Six wheels of each pallet shuttle turn on fixed axles that stick out of its side plates; that makes 1,200 a year.

The datum is the side plate's outer face. The plate is 12 mm thick, with a milled 44 mm hole and four M8 threads on the diagonals of a 63 mm circle. The wheel turns on two 6205 bearings (25 x 52 x 15) side by side, the pair centred 50 mm out. Its hub begins 16 mm out, with a 42 mm bore up to the bearings. A sheet skirt slides up and down just off the plate; lowered, it straddles the axle with an opening 78 mm wide that ends 35 mm above the centre.

On uneven rails one wheel can carry 4.4 kN. The bearings must come off for service without disturbing the axle.

Bending sets the size. At the foot of the neck, 10 mm out, the load has a 40 mm lever: 4.4 kN x 40 mm = 176 N m. A 32 mm neck then sees 176,000 / 3,217 = 55 MPa, well within C45. It also makes the shoulder for the inner bearing ring and passes the hub's 42 mm bore.

The piece is turned from bar in two chuckings. A 10 mm long pilot, 0.04 mm under the 44 mm hole, centres it, so the screws need only clamp. The 8 mm flange has countersunk holes, which keep the M8 heads out of the hub's way.

The flange is turned to 84 mm and milled to 66 mm across flats, so the skirt's opening clears it. The 25 mm seat holds both bearings between the shoulder at 35 mm and a circlip groove at 65, so the wheel comes off with the axle in place.

The model, in CadQuery:

```python
"""Stub axle."""

import math
import cadquery as cq

BODY_X = 395  # half the width of the body between the rails
FIT = 0.04
CLEAR = {3: 3.4, 4: 4.5, 5: 5.5, 6: 6.6, 8: 9, 10: 11, 12: 13.5, 16: 17.5}  # clearance holes, ISO 273
STUB_CLIP = (23.9, 1.3)  # groove diameter and slot width, DIN 471
WHEEL_W = 40
HUB_X = 411
HUB_BOSS = (74, 14)
HUB_L = HUB_BOSS[1] + WHEEL_W
BEARING = (25, 52, 15)
BEARING_AT = HUB_L - WHEEL_W / 2 - BEARING[2]
SHAFT_HOLE = 44  # a stub axle's seat, and where the drive axle passes a wall
STUB_PILOT, STUB_FLANGE, STUB_NECK, STUB_PCD = (SHAFT_HOLE - FIT, 10), (84, 8), 32, 63
STUB_FLATS = 66  # across the flange, for the outer skirt


def stub_outline():
    """The half section that the axle is revolved from: (radius, z)."""
    seat = HUB_X + BEARING_AT - BODY_X
    groove, r = seat + 2 * BEARING[2], BEARING[0] / 2
    pilot, flange = STUB_PILOT[0] / 2, STUB_FLANGE[0] / 2
    clip_r, slot = STUB_CLIP[0] / 2, STUB_CLIP[1]
    return [
        (0, -STUB_PILOT[1]),
        (pilot - 1, -STUB_PILOT[1]), (pilot, 1 - STUB_PILOT[1]), (pilot, 0),
        (flange, 0), (flange, STUB_FLANGE[1] - 0.5), (flange - 0.5, STUB_FLANGE[1]),
        (STUB_NECK / 2 + 2, STUB_FLANGE[1]), (STUB_NECK / 2, STUB_FLANGE[1] + 2), (STUB_NECK / 2, seat),
        (r, seat), (r, groove),
        (clip_r, groove), (clip_r, groove + slot), (r, groove + slot),  # circlip groove
        (r, groove + 3.2), (r - 0.8, groove + 4),
        (0, groove + 4),
    ]


outline = stub_outline()
pitch = STUB_PCD / math.sqrt(2)  # four screws on a circle, on its diagonals

result = (
    cq.Workplane("XZ")
    .polyline(outline)
    .close()
    .revolve(360, (0, 0, 0), (0, 1, 0))
    .intersect(cq.Workplane("XY").box(STUB_FLATS, STUB_FLATS, 2 * outline[-1][1]))
    # Through holes for ISO 10642 screws
    .copyWorkplane(cq.Workplane("XY", origin=(0, 0, STUB_FLANGE[1])))
    .rarray(pitch, pitch, 2, 2)
    .cskHole(CLEAR[8], 2 * 1.12 * 8, 90)
)
```
